- Keeps a -15 °C plate unit cold and dry outside, in a 23 °C room with a 12 °C dew point.
- Datum: x centre line, y unit's front, z bench.
- Encloses a spreader (x ±212.5, y 58–262, z 73–81) with tubes beneath; an accumulator (diameter 30, x -168 to -38, axis y 336, z 73), fed by a tube at x -198; and a capillary at y 305, z 73, out to x 198.
- Skin bonded on at z 81, inside skirts: x ±235.5, y 35–298.
- Six 14 mm posts, floor to spreader: x 0, ±176; y 100, 220.
- Leaving rearward: suction tube, x 0, z 73; removable 3 mm probe, x 88, z 77.
- Limits: floor z 21.5, where meltwater drains; side ledges reaching in to x ±218, top z 54.5, slid past at assembly; apron underside z 84 from y 286, curving up at radius 31.5 about y 292.5, z 115.5; pipework from y 385.
- 300 yearly.

Damp air must not reach cold metal, so closed-cell polyurethane is foamed in place round the tubes, in a fixture.

Under the spreader it is 40 mm thick. The heat flow is 38 / (0.04 / 0.025 + 1/8) = 22 W/m², so its surface is about 3 K below the room. By the same sum, 11 mm over the accumulator leaves about 15 °C. Behind the skin only 4 mm covers the tube at x -198. Left bare, it passes 38 / (0.004 / 0.025 + 1/8) = 133 W/m² and its surface is about 6 °C, below the dew point. So a soft strip of closed-cell EPDM sponge, 6 mm thick, is glued on top after foaming, at x -215 to -175 and y 298–318. The apron squeezes it to 3–5 mm, which keeps damp air off this spot. The program draws it squeezed, and as one with the foam. Foam and strip (0.04 W/mK) pass at most 38 / (0.004 / 0.025 + 0.003 / 0.04) = 162 W/m² into the apron, or 0.13 W over the strip's 40 x 20 mm. The apron's steel spreads this over some 100 x 100 mm and cools by about 0.13 / (8 x 0.01) = 1.6 K, where dew needs 11 K. Dew there is still to be tested.

The underside stays 11.5 mm above the floor, so meltwater can run to the drains. The deep body is 430 mm wide and passes the ledges with 3.7 mm to spare. Above them, a 20 mm thick rim widens to fill the skin's skirts.

A hump covers the accumulator, from the left side to x 22. Its front slopes, to clear the apron's bend by 3 mm.

The fixture parts at z 73, where the suction tube leaves. The deep body has 2° of draft, and a core pin leaves the probe's 3.1 mm hole.

The part in CadQuery (millimetres):

```python
"""Insulation."""

from math import radians, tan
import cadquery as cq

W = 480
T = 1.5
FLOOR_Z = 20  # fingers reach under the floor to carry it
PLATE_Z = 82
RAIL_Y = 32
APRON_Y = 286
INSIDE_Z = FLOOR_Z + T
SKIN, GAP = 1, 2
PLATE_W, PLATE_Y, PLATE_END = W - 2 * (T + GAP), RAIL_Y + GAP, 298
RIM, SPREADER_T = 24, 8
SPREADER_W, SPREADER_Y, SPREADER_END, SPREADER_Z = PLATE_W - 2 * RIM, PLATE_Y + RIM, APRON_Y - RIM, PLATE_Z - SKIN - SPREADER_T
FOAM_W, FOAM_T, FOAM_END, RIM_FOAM, FOAM_DRAFT = 430, 40, 322, 20, 2
HUMP_X, HUMP_Y, HUMP_Z = 22, (305, 330, 366), 102  # the foam round the accumulator
STRIP_X, STRIP_Y = (-FOAM_W / 2, -175), (PLATE_END, 318)  # EPDM sponge, 6 mm thick before the apron squeezes it
APRON_BEND_Y, APRON_BEND_Z, APRON_BEND_R = 292.5, 115.5, 31.5  # the apron's underside
POST_D = 14
POST_L = SPREADER_Z - INSIDE_Z
PROBE_X = 88
PROBE_L = 100
PROBE_HOLE = 3.1
PROBE_DEPTH = 26
TUBE_D, LINE_D, TUBE_WALL, TUBE_R, SOCKET = 7.94, 6.35, 0.75, 20, 8
BORE = TUBE_D - 2 * TUBE_WALL
RUNS = 10
RUN_PITCH = 44
RUN_Y = (70, 250)
FEED_X, FEED_Y, CROSS_Y = (RUNS - 1) * RUN_PITCH / 2, 282, 305  # where the capillary feeds the evaporator, and crosses to it
CAPILLARY_D = 2
CAPILLARY_R = 10
BUSH_D, BUSH_HEAD = 8, 2
ACCUMULATOR_X, ACCUMULATOR_Y, ACCUMULATOR_D, ACCUMULATOR_L = -168, 336, 30, 130
SUCTION_X = 0
RISER_Y = 400

POSTS = [(x * 4 * RUN_PITCH, y) for x in (-1, 0, 1) for y in (100, 220)]
RUN_X = [FEED_X - i * RUN_PITCH for i in range(RUNS)]
TURNS = [(x, RUN_Y[i % 2]) for i in range(RUNS - 1) for x in RUN_X[i:i + 2]]
EVAPORATOR = [(FEED_X, FEED_Y), *TURNS, (-FEED_X, ACCUMULATOR_Y), (ACCUMULATOR_X + SOCKET, ACCUMULATOR_Y)]
SUCTION = [(ACCUMULATOR_X + ACCUMULATOR_L - SOCKET, ACCUMULATOR_Y), (SUCTION_X, ACCUMULATOR_Y), (SUCTION_X, RISER_Y)]
BESIDE_X = SUCTION_X + (LINE_D + CAPILLARY_D) / 2
CAPILLARY_OUT = [(BESIDE_X, RISER_Y), (BESIDE_X, CROSS_Y),  # soldered along the suction tube, it warms and dries the vapour in it
                 (FEED_X, CROSS_Y), (FEED_X, FEED_Y - SOCKET - 4)]


def block(x0, x1, y0, y1, z0, z1):
    return cq.Workplane("XY", origin=(x0, y0, z0)).box(x1 - x0, y1 - y0, z1 - z0, centered=False)


def centre_line(points, radius):
    """A line at the height of the spreader's underside, with rounded corners."""
    points = [cq.Vector(*p) for p in points]
    at = points[0]
    line = cq.Workplane("XY", origin=(0, 0, SPREADER_Z)).moveTo(at.x, at.y)
    for a, b, c in zip(points, points[1:], points[2:]):
        start = b + (a - b).normalized() * radius
        end = b + (c - b).normalized() * radius
        if (start - at).Length > 1e-6:
            line = line.lineTo(start.x, start.y)
        line = line.tangentArcPoint((end.x, end.y), relative=False)
        at = end
    return line.lineTo(points[-1].x, points[-1].y)


def tube(points, d, radius):
    (x0, y0), (x1, y1) = points[:2]
    plane = cq.Plane(origin=(x0, y0, SPREADER_Z), xDir=(0, 0, 1), normal=(x1 - x0, y1 - y0, 0))
    return cq.Workplane(plane).circle(d / 2).sweep(centre_line(points, radius))


def bend(corner, out, length):
    """What a bend of the cold plate takes off the foam's edge; corner is the middle of that edge."""
    out = cq.Vector(*out)
    plane = cq.Plane(origin=corner, xDir=out, normal=out.cross(cq.Vector(0, 0, -1)))
    k = SKIN * (1 - 0.5 ** 0.5)
    return (
        cq.Workplane(plane)
        .moveTo(-SKIN, 0)
        .lineTo(0, 0)
        .lineTo(0, SKIN)
        .threePointArc((-k, k), (-SKIN, 0))
        .close()
        .extrude(length / 2, both=True)
    )


def under_plate():
    return block(SKIN - PLATE_W / 2, PLATE_W / 2 - SKIN, PLATE_Y + SKIN, PLATE_END, PLATE_Z - SKIN - RIM_FOAM, PLATE_Z - SKIN)


def spreader_block():
    return block(-SPREADER_W / 2, SPREADER_W / 2, SPREADER_Y, SPREADER_END, SPREADER_Z, PLATE_Z - SKIN)


def foam_room():
    half, front, top = FOAM_W / 2, PLATE_Y + SKIN, PLATE_Z - SKIN

    def footprint(d):
        return [(-half + d, front + d), (half - d, front + d), (half - d, FOAM_END - d),
                (HUMP_X - d, FOAM_END - d), (HUMP_X - d, HUMP_Y[2] - d), (-half + d, HUMP_Y[2] - d)]

    room = (
        cq.Workplane("XY", origin=(0, 0, SPREADER_Z))
        .polyline(footprint(0)).close()
        .workplane(offset=-FOAM_T)
        .polyline(footprint(FOAM_T * tan(radians(FOAM_DRAFT)))).close()
        .loft(ruled=True)
    )
    hump = (
        cq.Workplane("YZ", origin=(-half, 0, 0))
        .polyline([(HUMP_Y[0], SPREADER_Z), (HUMP_Y[2], SPREADER_Z), (HUMP_Y[2], HUMP_Z), (HUMP_Y[1], HUMP_Z), (HUMP_Y[0], top)])
        .close()
        .extrude(half + HUMP_X)
    )
    room = room.union(under_plate()).union(block(-half, half, front, FOAM_END, SPREADER_Z, top)).union(hump)

    start = PLATE_Y + 2 * SKIN
    room = room.cut(bend((0, front, top), (0, -1, 0), PLATE_W - 4 * SKIN))
    for s in (-1, 1):
        room = room.cut(bend((s * (PLATE_W / 2 - SKIN), (start + PLATE_END) / 2, top), (s, 0, 0), PLATE_END - start))
    return room


def strip():
    """The soft strip over the tube behind the skin, squeezed by the apron."""
    apron = cq.Workplane("YZ").center(APRON_BEND_Y, APRON_BEND_Z).circle(APRON_BEND_R).extrude(-FOAM_W)
    return block(*STRIP_X, *STRIP_Y, PLATE_Z - SKIN, HUMP_Z).cut(apron)


def shell(d, length, inlet, outlet):
    """The solid of a copper shell whose ends are spun down to two necks."""
    return (
        cq.Workplane("XY", origin=(ACCUMULATOR_X, ACCUMULATOR_Y, SPREADER_Z))
        .polyline([(0, 0), (0, inlet / 2), (11, inlet / 2), (21, d / 2), (length - 21, d / 2),
                   (length - 11, outlet / 2), (length, outlet / 2), (length, 0)])
        .close()
        .revolve(360, (0, 0, 0), (1, 0, 0))
    )


def foamed_in():
    """What stands in the fixture while the foam rises; the capillary with its solder."""
    posts = cq.Workplane("XY", origin=(0, 0, INSIDE_Z)).pushPoints(POSTS).circle(POST_D / 2).extrude(POST_L)
    bush = cq.Workplane("XZ", origin=(FEED_X, FEED_Y, SPREADER_Z)).circle(BUSH_D / 2).extrude(-BUSH_HEAD)
    return [spreader_block(), posts, tube(EVAPORATOR, TUBE_D, RUN_PITCH / 2),
            shell(ACCUMULATOR_D, ACCUMULATOR_L, TUBE_D + 2.1, BORE + 2), tube(SUCTION, LINE_D, TUBE_R),
            tube(CAPILLARY_OUT, CAPILLARY_D + 0.2, CAPILLARY_R), bush]


probe = (
    cq.Workplane("XZ", origin=(PROBE_X, SPREADER_END - PROBE_DEPTH, SPREADER_Z + SPREADER_T / 2))
    .circle(PROBE_HOLE / 2)
    .extrude(-PROBE_L)
)

foam = foam_room()
for part in (*foamed_in(), probe):
    foam = foam.cut(part)
foam = foam.union(strip())  # glued on after foaming, drawn as one with the foam

result = foam
```
